Design the insulation between the copper wires and the steel in a generator's stator slots. There are 48 slots in a core 460 mm long, so we need 24,000 pieces a year.

Radii are from the shaft axis. A slot widens from 13.5 mm at radius 200.5 mm to 18.5 mm at its floor, at 238 mm, where the corners have a radius of 2.4 mm. It opens to the bore, at 195 mm, through a mouth 4 mm wide. Enamelled wires of 1.5 mm are laid in through this mouth by hand. Then a wedge is pushed in from the end and closes the slot at 200.5 mm.

The copper carries 240 V to earth. Keep at least 6.3 mm of surface between winding and core at the ends, where the coils run straight for 12 mm before they bend. The winding is class H, up to 180 °C, and is soaked in resin at the end. Room in the slot is precious, as it is room for copper.

The wall has to be thin, survive 180 °C and take sharp folds. Aramid paper does all three and soaks up the resin. At 0.4 mm it leaves 12.7 mm for copper at the slot's narrow end.

Each liner is one piece, cut flat and creased hot over a form of the slot's section, so that it lies against the steel and keeps its shape while the wires go in. It is 476 mm long and stands out 8 mm at each end of the core. That covers the 6.3 mm asked and ends before the coils bend.

Two flaps close it toward the bore. While the winder works they stand open through the mouth and cover its steel edges, which would otherwise scrape the enamel. Then they are folded over each other on the wires, and the wedge holds them down. They lap by 8 mm; if they only met, a wire could slip out between them.

The model, in FreeCAD:

```python
"""Slot liner."""

import math

import FreeCAD as App
import Part
from FreeCAD import Vector

CORE_L = 460
SLOT_R0 = 200.5
SLOT_R1 = 238
SLOT_W0, SLOT_W1, SLOT_CORNER = 13.5, 18.5, 2.4
LINER_T, LINER_CUFF, LINER_LAP, LINER_LAP_GAP = 0.4, 8, 8, 0.1
COPPER_R = SLOT_R0 + 2 * LINER_T + LINER_LAP_GAP  # behind the liner's two flaps


def section(points, z=0):
    """A closed outline of (u, v) or (u, v, corner radius), at height z."""
    corners = [Vector(p[0], p[1], z) for p in points]
    arcs, ends = [], []
    for i, p in enumerate(points):
        corner = corners[i]
        if len(p) == 2:
            arcs.append(None)
            ends.append((corner, corner))
            continue
        r = p[2]
        back = (corners[i - 1] - corner).normalize()
        ahead = (corners[(i + 1) % len(corners)] - corner).normalize()
        half = back.getAngle(ahead) / 2
        start = corner + back * (r / math.tan(half))
        end = corner + ahead * (r / math.tan(half))
        middle = corner + (back + ahead).normalize() * (r / math.sin(half) - r)
        arcs.append(Part.Arc(start, middle, end).toShape())
        ends.append((start, end))
    edges = []
    for i, arc in enumerate(arcs):
        if arc:
            edges.append(arc)
        edges.append(Part.LineSegment(ends[i][1], ends[(i + 1) % len(ends)][0]).toShape())
    return Part.Face(Part.Wire(edges))


def slot_half(r, inset=0):
    """Half the slot's width at that radius, drawn in by inset."""
    return (SLOT_W0 + (SLOT_W1 - SLOT_W0) * (r - SLOT_R0) / (SLOT_R1 - SLOT_R0)) / 2 - inset


def slot_floor(inset):
    return [(SLOT_R1 - inset, side * slot_half(SLOT_R1 - inset, inset), SLOT_CORNER - inset) for side in (-1, 1)]


def liner_line(inset=0):
    """So far within the liner's outer face: from the edge of the flap on the wedge, round the slot, to the edge of the flap on the copper."""
    first, last, fold = SLOT_R0 + inset, COPPER_R - LINER_T + inset, 2 * LINER_T - inset
    return [(first, LINER_LAP / 2), (first, -slot_half(first, inset), fold), *slot_floor(inset), (last, slot_half(last, inset), fold), (last, -LINER_LAP / 2)]


result = section(liner_line() + liner_line(LINER_T)[::-1], -LINER_CUFF).extrude(Vector(0, 0, CORE_L + 2 * LINER_CUFF))
Part.show(result)
```
